Job: the bottom plate of a small vertical lift, holding its screw, guide rods and motor in line. Quantity: 12 a year.

Datum: the screw's axis at the plate's underside; x right, y back, z up.

- Screw: runs in a 6200 bearing (30 x 9), fitted from below; the screw passes upward.
- Motor spacer: 60 mm square, bore 25, under the bearing; four M5 screws on a 47.14 mm square come up through it.
- Guide rods: 20 mm, at x = ±60, y = 0, standing on top, each with an M8 thread in its end.
- Back plate: 12 thick, stands on top at y = 41, with M6 threads at x = ±60.
- Position switch: M12x1, upright, at x = 44, y = −22.

The drive can push or pull 1000 N along the screw. Dry room air. Rods and screw must stay parallel, or the carriage binds.

Alignment governs this plate: the bearing and both rods need bores that hold their places, so it is milled from 6061, 15 mm thick.

The bearing's seat is bored from below, 9 deep and 0.015 under size for a press fit. A 25 mm hole above leaves a shoulder that takes upward thrust. Downward thrust goes into the motor spacer and its four M5 screws, 250 N each. The rods stand in 20 mm sockets, 4 deep, bored from above, with 9 mm holes for their M8 screws.

The outline is 180 x 87, enough to surround the rods and the back plate's screws. With 1000 N midway between rods 120 apart, the moment is 30 N m. Across the bearing 57 mm of width remain, so the stress is 30,000 / (57 × 15² / 6) = 14 MPa.

The switch screws straight into an M12x1 thread, so its height can be set.

The model, in CadQuery:

```python
"""Lift foot plate. The origin lies at the underside, 132 in front of the screw's axis."""

import cadquery as cq


def grid(xs, ys):
    return [(x, y) for x in xs for y in ys]


def corners(x, y):
    return grid((-x, x), (-y, y))


CLEAR = {3: 3.4, 4: 4.5, 5: 5.5, 6: 6.6, 8: 9}
LEAD_IN = 0.5
SWITCH_D = 12
LIFT_Y = 132
LIFT_RODS, LIFT_ROD_D, LIFT_SCREW = grid((-60, 60), [LIFT_Y]), 20, (0, LIFT_Y)
LIFT_PLATE_T = 15
ROD_PILOT = 4
LIFT_BACK_Y = LIFT_Y + 41
LIFT_BACK_SCREWS = grid((-60, 60), [LIFT_BACK_Y])
OPEN_SWITCH = (44, LIFT_Y - 22)
BEARING_D = 30
BEARING_W = 9
BEARING_GRIP = 0.015
BEARING_SHOULDER = 25
MOTOR_HOLES = corners(23.57, 23.57)


def top(plate):
    """The upper face, with x and y as in the plate's frame."""
    return plate.faces(">Z").workplane(origin=(0, 0, 0))


piece = (
    cq.Workplane("XY")
    .box(180, 87, LIFT_PLATE_T, centered=(True, False, False))
    .translate((0, LIFT_Y - 32, 0))
    .edges("|Z")
    .fillet(6)
)

# Bearing seat, open at the bottom, with a lead-in
bearing = (
    cq.Workplane("XY")
    .center(*LIFT_SCREW)
    .circle((BEARING_D - BEARING_GRIP) / 2)
    .extrude(BEARING_W)
)
piece = (
    piece.cut(bearing)
    .faces("<Z")
    .edges("%CIRCLE")
    .edges(cq.selectors.RadiusNthSelector(-1))
    .chamfer(LEAD_IN)
)

# Rod seats, open at the top, each with a lead-in
piece = top(piece).pushPoints(LIFT_RODS).cboreHole(CLEAR[8], LIFT_ROD_D, ROD_PILOT)
piece = (
    piece.faces(">Z")
    .edges("%CIRCLE")
    .edges(cq.selectors.RadiusNthSelector(-1))
    .chamfer(LEAD_IN)
)

# Through holes
piece = top(piece).pushPoints([LIFT_SCREW]).hole(BEARING_SHOULDER)
piece = top(piece).center(*LIFT_SCREW).pushPoints(MOTOR_HOLES).hole(5)
piece = top(piece).pushPoints(LIFT_BACK_SCREWS).hole(CLEAR[6])
piece = top(piece).pushPoints([OPEN_SWITCH]).hole(SWITCH_D)

result = piece
```
